This shell closes the right side of a drone's pod, over bonded frames and a tank, and meets its left partner on the centre plane. Measure aft from its front end, and up from the belly's lowest point. A cowling 180 mm wide joins in front, and a boom ring 114 mm wide at 979 mm. Inside, longerons reach 80 mm from the centre.

Openings above: avionics at 95 to 243 mm, wing bay at 282 to 587 mm and 49 mm from the centre, parachute at 642 to 937 mm. Below: camera at 8 to 197 mm. In the wall, as distance/height: air scoop 162/136, M12 fuel valve 279/154, M12 socket 642/63, 6 mm lamp 673/63, M12 switch 705/63. On its stand the half carries about 63 N at 204 mm. It flies in rain, from -20 to +40 °C, and petrol may be spilt in and on it. 50 a year.

A shell almost a metre long at 50 a year calls for a cheap single-sided mould, so it is thermoformed from PC-ABS, with a 1.4 mm wall, then routed, coated inside and painted.

Petrol makes PC-ABS craze and crack under stress, and spilt fuel runs over the inside to the drain. So before the shell is glued over the frames, the inside gets a closed coat of solvent-free, petrol-resistant epoxy, about 0.1 mm thick, which adds about 30 g. The paint outside and on the routed edges is a petrol-resistant two-part polyurethane for plastics. Both are left off where parts are glued, the seam's edge and the lamp's hole included; there a petrol-resistant glue closes up to them.

It leaves the mould sideways. The flat side lies parallel to the centre plane, and back and belly lean by 0.055, about 3°, where they reach the seam. The edge there is trimmed 0.08 mm short, which is half the glue line.

The section is 180 mm wide over most of its length, which leaves room outside the longerons, and narrows smoothly to the boom. The large hatch openings are cut level: those above at 212 mm, the camera's at 18 mm. A cover formed to the same lines and trimmed flat then fits each one.

The M12 fittings get 12.2 mm holes and the lamp 6.1 mm. The scoop feeds a 14 x 38 mm opening. Smaller holes in back, belly and wall take screws, a drain, a vent and a launch peg.

CAD program (CadQuery, mm):

```python
"""Right pod half. x: right from the centre plane, y: forward, z: up. The front end lies at y = 297, the belly's lowest point at z = 478."""

import math
import cadquery as cq

BOND = 0.1  # glue line between a skin and what it lies on
SEAM = 0.08  # half the glue line between two skins
CLEAR = {3: 3.4, 4: 4.5, 5: 5.5}
CORNER = 4  # routed openings
POD_FRONT, POD_END, POD_HALF, POD_WALL = 297, -682, 90, 1.4
LEAN = 0.055  # draft at the centre seam
POD = [(POD_END, 57, 551, 620, 634, 700, 0.58, 0.58), (-650, 61, 544, 612, 634, 702, 0.58, 0.58), (-615, 67, 532, 599, 635, 704, 0.58, 0.59),
       (-552, 78, 506, 572, 637, 707, 0.6, 0.6), (-497, 86, 491, 548, 639, 709, 0.62, 0.61), (-440, POD_HALF, 482, 529, 641, 711, 0.65, 0.62),
       (-350, POD_HALF, 478, 526, 643, 711, 0.68, 0.66), (-290, POD_HALF, 478, 526, 645, 710, 0.68, 0.84), (-20, POD_HALF, 478, 526, 645, 710, 0.68, 0.84),
       (60, POD_HALF, 478, 526, 644, 716, 0.68, 0.66), (130, POD_HALF, 478, 526, 643, 717, 0.68, 0.62), (POD_FRONT, POD_HALF, 481, 528, 643, 717, 0.68, 0.62)]
BAY_HALF, BAY_FRONT, BAY_END = 49, 15, -290  # under the wing
HATCH_FRONT = -345
HATCH_END = -640
HATCH_LEVEL = 690
BELLY_LEVEL, BAYS = 496, {-1: (100, 289), 1: (54, 202)}  # ends of the camera hatch below and the avionics hatch above
SCOOP_AT = (135, 614)
SCOOP = (24, 50)
WALL_SCREWS_Y, WALL_BLOCK = (110, 195), 18
VENT_Y, VENT, DRAIN_Y = -470, (16, 50), -200
PORT_Z, SWITCH_Y, LAMP_Y, SOCKET_Y, PORT, LAMP = 541, -408, -376, -345, 12, 6
FILLER_AT = (18, 632)
DISC_Y = 250
DISC_SCREWS = 20
EYES_X = 40
EYES_Y = 211
MAIN_Y = -313
UPPER_Z = 622
PEG_BLOCK = (36, 15.875, 19.05)
PEG_HOLE = 13
PEG = (0, MAIN_Y + PEG_BLOCK[1] / 2)


def spaced(first, last, count, before=0, after=0):
    return [first + (last - first) * k / (count - 1) for k in range(-before, count + after)]


def mirrored(points):
    """The outline that (y, half width) rows give in plan."""
    return [(w, y) for y, w in points[::-1]] + [(-w, y) for y, w in points]


def between(rows, y):
    """The row at y, on curves that pass through the rows and never overshoot them; beyond the rows they run straight on."""
    steps = [b[0] - a[0] for a, b in zip(rows, rows[1:])]
    rates = [[(v - u) / h for u, v in zip(a, b)] for a, b, h in zip(rows, rows[1:], steps)]
    slopes = [rates[0], *([2 * p * q / (p + q) if p * q > 0 else 0 for p, q in zip(a, b)] for a, b in zip(rates, rates[1:])), rates[-1]]
    k = min(max(sum(r[0] <= y for r in rows) - 1, 0), len(steps) - 1)
    share, h = (y - rows[k][0]) / steps[k], steps[k]
    t = min(max(share, 0), 1)
    return [(1 + 2 * t) * (1 - t) ** 2 * a + t * (1 - t) ** 2 * h * p + t * t * (3 - 2 * t) * b + t * t * (t - 1) * h * q + (share - t) * (b - a)
            for a, b, p, q in zip(rows[k], rows[k + 1], slopes[k], slopes[k + 1])]


def station(rows, y, inset=0.0):
    """A section's sizes at y, inset from the outer skin."""
    row, aft, fore = between(rows, y), between(rows, y - 0.5), between(rows, y + 0.5)
    for i, way in ((1, -1), (2, 1), (5, -1)):
        row[i] += way * inset * math.hypot(1, fore[i] - aft[i])
    return row[1:]


def flank(sizes, y):
    """One side of a section: rounded back, flat side, rounded belly."""
    w, belly, foot, head, back, below, above = sizes
    upper = [(0, back), (above * w, back - LEAN * above * w), (w, head + above * (back - head)), (w, head)]
    lower = [(w, foot), (w, foot - below * (foot - belly)), (below * w, belly + LEAN * below * w), (0, belly)]
    return [cq.Edge.makeBezier([cq.Vector(x, y, z) for x, z in upper]),
            cq.Edge.makeLine(cq.Vector(w, y, head), cq.Vector(w, y, foot)),
            cq.Edge.makeBezier([cq.Vector(x, y, z) for x, z in lower])]


def half_section(sizes, y, skirt):
    """One half of a section; with a skirt it runs on past the seam."""
    belly, back = sizes[1], sizes[4]
    seam = [(0, belly), *([(-skirt, belly - LEAN * skirt), (-skirt, back + LEAN * skirt)] if skirt else []), (0, back)]
    points = [cq.Vector(x, y, z) for x, z in seam]
    return cq.Wire.assembleEdges([*flank(sizes, y), *(cq.Edge.makeLine(a, b) for a, b in zip(points, points[1:]))])


def on_pod(x, y):
    """The place on the pod's back, its z pointing out of the skin."""
    def level(dx, dy):
        back = flank(station(POD, y + dy), y + dy)[0]
        low, high = 0.0, 1.0
        for _ in range(50):
            middle = (low + high) / 2
            if back.positionAt(middle, mode="parameter").x < x + dx:
                low = middle
            else:
                high = middle
        return back.positionAt(low, mode="parameter").z

    normal = (level(-1, 0) - level(1, 0), level(0, -1) - level(0, 1), 2)
    return cq.Plane(origin=(x, y, level(0, 0)), normal=normal)


def pod_body(inset=0.0, skirt=0.0, past=0):
    """Half the pod as a solid; past: stations by which it runs on beyond its open ends."""
    sections = [half_section(station(POD, y, inset), y, skirt) for y in spaced(POD_END, POD_FRONT, 50, past, past)]
    return cq.Workplane(obj=cq.Solid.makeLoft(sections))


def rounded(plane, points, radius, depth):
    """A cutter for a routed opening with rounded corners."""
    return plane.polyline(points).close().extrude(depth).edges("|Z").fillet(radius)


WALL_SCREWS = [(y, UPPER_Z - WALL_BLOCK / 2) for y in WALL_SCREWS_Y]

top = cq.Workplane("XY", origin=(0, 0, HATCH_LEVEL))
belly = cq.Workplane("XY", origin=(0, 0, BELLY_LEVEL))
wall = cq.Workplane("YZ", origin=(POD_HALF - 10, 0, 0))

half = pod_body().cut(pod_body(POD_WALL, 1, 1))  # the epoxy coat inside isn't drawn

# routed from above
half = (
    half
    .cut(rounded(top, mirrored([(HATCH_FRONT, 78), (HATCH_END, 58)]), CORNER, 50))
    .cut(rounded(top, mirrored([(BAY_FRONT, BAY_HALF), (BAY_END, BAY_HALF)]), 10, 50))
    .cut(rounded(top, mirrored([(y, POD_HALF - 8) for y in BAYS[1]]), CORNER, 50))
    .cut(top.pushPoints([(x, DISC_Y) for x in (-DISC_SCREWS, 0, DISC_SCREWS)]).circle(5).extrude(50))
)

# routed from below
half = (
    half
    .cut(rounded(belly, mirrored([(y, POD_HALF - 8) for y in BAYS[-1]]), CORNER, -50))
    .cut(belly.pushPoints([PEG]).circle(PEG_HOLE / 2).extrude(-50))
    .cut(belly.pushPoints([(0, VENT_Y)]).rect(*VENT).extrude(-50).edges("|Z").fillet(6))
    .cut(belly.pushPoints([(0, DRAIN_Y)]).circle(5).extrude(-50))  # drains rain and spilt fuel
)

half = half.cut(cq.Workplane(on_pod(EYES_X, EYES_Y)).cylinder(10, CLEAR[3] / 2))

# routed from the side
half = (
    half
    .cut(wall.pushPoints([(SWITCH_Y, PORT_Z), (SOCKET_Y, PORT_Z), FILLER_AT]).circle(PORT / 2 + BOND).extrude(20))
    .cut(wall.pushPoints([(LAMP_Y, PORT_Z)]).circle((LAMP + BOND) / 2).extrude(20))
    .cut(wall.pushPoints(WALL_SCREWS).circle(CLEAR[3] / 2).extrude(20))
    .cut(wall.pushPoints([SCOOP_AT]).rect(SCOOP[0] - 10, SCOOP[1] - 12).extrude(20).edges("|X").fillet(CORNER))
)

# the skin is trimmed just short of its seams
trim = (
    cq.Workplane("XY", origin=(SEAM, POD_END + SEAM, 400))
    .box(POD_HALF + 20, POD_FRONT - POD_END - 2 * SEAM, 400, centered=False)
)

result = half.intersect(trim)
```
